Under a spray tank is a neck from which the pump draws. It needs a closure that carries the hose fitting and can be taken off to clean the strainer. Measure from the neck's end.
- Neck: 46 mm outside, 16 mm long, with one turn of right-hand thread, 6 mm pitch and 3 mm high, 1.8 mm wide at its crest with flanks that lean 15°, from 3.5 to 9.5 mm. As a hollow moulding it varies by several tenths.
- The strainer's flange, 37 mm across and 2 mm thick, lies on the neck's end. Its edge has four 3 mm notches on a 17.1 mm radius, by which it is to be held.
- An O-ring, 37 x 2.5 mm, lies round the flange.
- Hose fitting: G1/4, thread 9 mm long, pointing down.
- Pressure: 0.03 bar. Herbicides, fertiliser, wet gloves.
- 2,000 a year.

Spray chemicals and a low pressure point to polypropylene. The cap is moulded without threads, so the core pulls straight out. The coarse thread is then cut on a lathe, and the spout is tapped.

The flat inside face presses the strainer's flange onto the neck. The flange sets the gap, so the O-ring goes from 2.5 to 2 mm however hard the cap is turned. Four pegs, 2.8 mm across and 1.2 mm high, enter the notches and keep the strainer centred.

The thread has 0.75 mm of play a side for the neck's variation. It ends in a relief groove where the tool runs out, with about 2 mm of skirt left behind it.

The skirt is 16 mm deep and has 12 ribs for wet gloves. The spout's bore is 11 mm long, enough for the fitting's 9 mm thread, with a 3 mm wall round it.

The part in CadQuery (millimetres):

```python
"""Outlet cap, drawn upside down with its spout up; z = 0 is its flat inside face, 2 mm beyond the neck's end, and the neck lies below it."""

import math
import cadquery as cq

OUTLET_D = 46
OUTLET_CAP_DEPTH = 16
NECK_PITCH, NECK_THREAD, NECK_TIP, NECK_FLANK, NECK_LEAD, NECK_START, NECK_PLAY = 6, 3, 1.8, 15, 5.5, 45, 0.75
CAP_WALL = 3
CAP_SKIRT = 5.8
CAP_RELIEF, CAP_RELIEF_DEPTH = (1.4, 5.4), NECK_THREAD + 0.1  # run-out for the thread tool; the thread ends bluntly on its 45 degree flank
HOSE_THREAD = 13.16
SPOUT = 11
STRAINER_FLANGE = 37


def lean(depth, angle):
    return depth * math.tan(math.radians(angle))


def turned_profile(points):
    return cq.Workplane("XZ").polyline(points).close().revolve(360, (0, 0, 0), (0, 1, 0))


def helical_ridge(root_d, crest_d, pitch, tip, play, turns, flank=30):
    """A right-handed thread that starts on the x axis and climbs along z; play makes it the nut's groove."""
    root, crest, half = root_d / 2 - 0.2, crest_d / 2 + play, (tip + play) / 2
    foot = half + lean(crest - root, flank)
    helix = cq.Wire.makeHelix(pitch, pitch * turns, root)
    return (
        cq.Workplane("XZ")
        .polyline([(root, -foot), (crest, -half), (crest, half), (root, foot)])
        .close()
        .sweep(helix, isFrenet=True)
    )


def neck_thread(d, turns, play=0):
    """The named turns on a neck, counted down from the face of its cap."""
    ridge = helical_ridge(d, d + 2 * NECK_THREAD, NECK_PITCH, NECK_TIP, play, 1, NECK_FLANK)
    ridge = ridge.rotate((0, 0, 0), (0, 0, 1), NECK_START)
    return [ridge.translate((0, 0, -NECK_LEAD - k * NECK_PITCH)) for k in turns]


def cap_shell(d, depth, ribs, boss_d, boss_h, hole_d):
    """A ribbed screw cap; z = 0 is the face that presses the strainer's flange and the O-ring."""
    bore, outer, boss, hole = d / 2 + NECK_PLAY, d / 2 + CAP_SKIRT, boss_d / 2, hole_d / 2
    shell = turned_profile([
        (hole, boss_h), (boss, boss_h), (boss + 0.3, CAP_WALL), (outer - 1.5, CAP_WALL), (outer, CAP_WALL - 1.5), (outer + 0.4, -depth),
        (bore + NECK_THREAD + 0.2, -depth), (bore + 0.3, NECK_THREAD - 1 - depth), (bore, 0), (hole, 0),
    ])
    grip = (
        cq.Workplane("XY", origin=(0, 0, -depth))
        .polarArray(outer + 0.6, 0, 360, ribs)
        .rect(2.6, 2.8)
        .extrude(depth + 1, taper=1)
    )
    return shell.union(grip)


def strainer_keys(d, height):
    return cq.Workplane("XY").polarArray(STRAINER_FLANGE / 2 - 1.4, 0, 360, 4).circle(d / 2).extrude(-height)


d = OUTLET_D
depth = OUTLET_CAP_DEPTH

(near, far), root = CAP_RELIEF, d / 2 + NECK_PLAY + CAP_RELIEF_DEPTH
relief = turned_profile([(d / 2, -near), (root, -near), (root, -far), (d / 2, d / 2 - root - far)])

cap = (
    cap_shell(d, depth, 12, HOSE_THREAD + 6, SPOUT, HOSE_THREAD)
    .union(strainer_keys(2.8, 1.2))
    .cut(relief)
)

# the thread starts inside the relief
below = cq.Workplane("XY", origin=(0, 0, -near - 1)).rect(2 * d, 2 * d).extrude(-3 * depth)
for turn in neck_thread(d, range(math.ceil(depth / NECK_PITCH + 0.5)), NECK_PLAY):
    cap = cap.cut(turn.intersect(below, clean=False), clean=False)

result = cap
```
